A water-cooled spindle motor needs a carrier that holds its stator in the housing and leads cooling water round it. All positions run rearward from the thrust bearing's back face, where the carrier stops. The stainless 304 housing has a 62 mm bore, closed by an end cap at 87 mm. The stator is 55.96 mm in diameter and lies from 16 to 76 mm; its end turns, 47 mm across, project 10 mm at each end. Water at 3 bar enters through a 3.3 mm hole at 25 mm and leaves at 66 mm, taking up to 300 W. The spindle's 1.5 L/min is shared between this carrier and two bearing bushes, fed in parallel. Four screw heads, 5.5 mm across and 3 mm high, stand on the bearing's face on a 53 mm circle. An M4 set screw through the housing bears at 83 mm. Yearly need: 150.

Heat must cross this part while water stays out of the motor. I turn it from stainless 304, which resists the water and expands with the housing, and passivate it.

The outside is 61.94 mm, a sliding fit. A groove from 17 to 74 mm, turned down to 59 mm, gives water a 1.5 mm deep ring round the stator and takes in both holes. It leaves a 1.5 mm wall over the 56 mm bore. At 300 W that wall costs about 300 × 0.0015/(15 × 0.0103) = 3 K, and the water, if an even third of the flow (0.5 L/min, or 0.0083 kg/s) comes this way, warms by another 300/(0.0083 × 4190) = 9 K.

O-ring grooves at 9 and 78 mm seal both ends. The stator is bonded in from the front against a shoulder at 76 mm. Behind it the bore narrows to 52 mm, which clears the end turns and leaves a 5 mm wall under the set screw.

A 59 mm recess, 4 mm deep, clears the screw heads. The length of 86.8 mm leaves 0.2 mm to the end cap, so the cap can seat fully.

The part in build123d (millimetres):

```python
"""Motor jacket. Carries the stator, and leads the water round it.
Y runs rearward along the axis; the thrust bearing's back face lies at y = 310"""

from build123d import *

CUT = Mode.SUBTRACT
SLIP = 0.03
HOUSING_Y = (20, 400)
MOTOR_BORE, THRUST_Y, MOTOR_Y = 62, (276, 289, 297, 310), (326, 386)
JACKET_END = HOUSING_Y[1] - 3.2
JACKET_WATER = (327, 384)
JACKET_SEALS = (319, 388)
SEAL_DEPTH = 1.15
SEAL_W = 2
STATOR_D = 56


def about(middle, size):
    return middle - size / 2, middle + size / 2


def outline(plane, corners):
    """A polygon; a corner's third number is its radius or, if negative, its chamfer."""
    with BuildSketch(plane) as sketch:
        Polygon(*[corner[:2] for corner in corners], align=None)
        for u, v, size in (corner for corner in corners if len(corner) > 2 and corner[2]):
            (fillet if size > 0 else chamfer)(sketch.vertices().sort_by_distance((u, v, 0))[0], abs(size))
    return sketch.sketch


def oblong(us, vs, radius=0):
    return [(us[0], vs[0], radius), (us[1], vs[0], radius), (us[1], vs[1], radius), (us[0], vs[1], radius)]


def turned(axis, profile, mode=Mode.ADD):
    """Revolves corners (radius, place along the axis) about Y or Z."""
    revolve(outline(Plane.XY if axis == "Y" else Plane.XZ, profile), Axis.Y if axis == "Y" else Axis.Z, mode=mode)


def sleeve(axis, bore, d, span, mode=Mode.ADD, edge=0):
    turned(axis, oblong((bore / 2, d / 2), span, -edge), mode)


r, start = MOTOR_BORE / 2 - SLIP, THRUST_Y[3]
with BuildPart() as part:
    turned("Y", [(29.5, start), (r, start, -0.5), (r, JACKET_END, -0.5), (26, JACKET_END, -0.5), (26, MOTOR_Y[1]), (STATOR_D / 2, MOTOR_Y[1]), (STATOR_D / 2, start + 4, -0.5), (29.5, start + 4)])
    for d, span in ((MOTOR_BORE - 3, JACKET_WATER), *((MOTOR_BORE - 2 * SEAL_DEPTH, about(y, SEAL_W)) for y in JACKET_SEALS)):
        sleeve("Y", d, MOTOR_BORE, span, CUT)

result = part.part
```
